- Closes the hole through which a small gearmotor is loaded into a nylon arm link, and keeps the motor seated.
- Datum: rear face of the motor, on its axis.
- Motor: 5 mm across at the rear, 5.8 mm at its gearhead, which must pass through the same hole first.
- The link's end face is 4.6 mm behind the motor. Nothing may stand out of it, since a cap covers it.
- The hole may be at most 6.6 mm across, because the link's outer wall is thin.
- The motor's lead leaves sideways through a slit in the hole's wall.
- Load: the motor's 2.5 g and handling. Its torque is held elsewhere.
- It must come out again for a motor change.
- 70 a year.

The motor must come out again, so the plug is threaded. With M6.5 × 0.5 the hole's core is 6 mm, which lets the 5.8 mm gearhead pass, and the outside stays within the 6.6 mm limit.

It only seats a motor of 2.5 g, so ABS is strong enough and light. It is turned from rod and the hexagon is broached; 70 a year do not repay a mould.

The length of 2.8 mm gives about four full turns of thread between the chamfers and leaves 1.8 mm to the link's end, clear of the cap. A 3 mm hexagon runs right through. It gives the key the full length to grip, which soft plastic needs, and saves weight. Both ends are chamfered by 0.35 mm, so the plug starts either way round.

The plug has to go in 4.6 mm to reach the motor. As drawn, it does not yet do so: the link's thread is only 3.9 mm deep, and the plain 6 mm bore beyond it stops the plug about 0.6 mm short. The link's designer is therefore asked to tap right through the 5 mm end wall before the links are made; the tap runs out into the hollow link. That will take the thread 0.4 mm past the motor's rear face, and only then does the plug seat the motor, without a change of its own.

The model, in OpenSCAD:

```openscad
// Motor plug.

$fn = 96;

plug_d = 6.5;
plug_l = 2.8;
PLUG_HEX = 3;    // across flats
chamfer = 0.35;
eps = 0.01;

r = plug_d / 2;

module plug() {
    difference() {
        rotate_extrude()
            polygon([
                [0, 0],
                [r - chamfer, 0],
                [r, chamfer],
                [r, plug_l - chamfer],
                [r - chamfer, plug_l],
                [0, plug_l]
            ]);
        translate([0, 0, -eps])
            cylinder(r = PLUG_HEX / 2 / cos(30), h = plug_l + 2 * eps, $fn = 6);
    }
}

plug();
```
